The crane's deck ends in two steel tubes, side by side, each 80 mm wide and 100 mm high. Their middles are 355 mm to either side of the deck's middle. Your part ties their tips together. Take the deck's middle at the tubes' mid-height as the datum.

A pulling fork slides out between the tubes. It takes up the space from 5 mm above the datum upward, 107 mm to one side and 23 mm to the other, and it may sag by 5 mm under load. Cassette runners pass over the tubes at 75 mm. Stored cassettes stand 110 mm beyond the tubes' tips.

A photocell, about 35 mm deep, looks outward from 280 mm to one side and 10 mm up. It has two M4 screws, 28 mm apart. On the same side, a rail 30 mm square is screwed to the tube's outer face and runs right to its tip, from 2 mm below the datum to 28 mm above. Chain pull squeezes the tips together with 0.7 kN. The need is 24 a year.

One flat plate closes both tubes and ties them. It is 10 mm of S355, laser-cut and welded on. With the photocell it takes about 45 of the 110 mm in front of the cassettes.

The fork shapes the notch. Its floor lies 10 mm below the datum, 15 mm under the fork and still 10 mm when the fork sags. It is 390 mm wide there and opens to 510 mm at the top. The strip left below is 52 × 10 mm, where 0.7 kN, acting 36 mm above its middle, makes about 7 MPa.

The top edge is flush with the tubes, 25 mm under the runners. The plate stands out 6 mm at the sides and 12 mm below, which gives the fillet weld a ledge. The square rail's end needs that corner on its side, so there the weld is left out from 7 mm below the datum to 33 mm above.

The photocell's M4 threads go straight into the 10 mm plate. Its cut edges lie open to the hand, so they are broken by 0.3 mm.

The model, in CadQuery:

```python
"""Deck end. Ties the tips of the two tubes; the fork slides out through its notch."""

import cadquery as cq


class Hollow:  # EN 10219 section, outer corner radius 2 x wall
    def __init__(self, wide, high, wall):
        self.wide, self.high, self.wall = wide, high, wall


COVER_T = 10
DECK_HALF = 355
DECK_TOP = 910
DECK_BEAM = Hollow(80, 140, 5)
NOSE = Hollow(80, 100, 5)
DECK_IN = DECK_HALF - DECK_BEAM.wide / 2
NOSE_Z = DECK_TOP - NOSE.high / 2
PHOTOCELL_HOLES = (-14, 14)
RACK_CELL_YZ = (-280, 870)  # on each deck end


out, half = DECK_HALF + NOSE.wide / 2 + 6, NOSE.high / 2
side = [(out, -half - 12), (out, half), (DECK_IN - 60, half), (DECK_IN - 120, -10)]
plate = (
    cq.Workplane("YZ")
    .polyline(side + [(-y, z) for y, z in side[::-1]])
    .close()
    .pushPoints([(RACK_CELL_YZ[0] + y, RACK_CELL_YZ[1] - NOSE_Z) for y in PHOTOCELL_HOLES])
    .circle(4 / 2)
    .extrude(COVER_T / 2, both=True)
)

result = plate
```
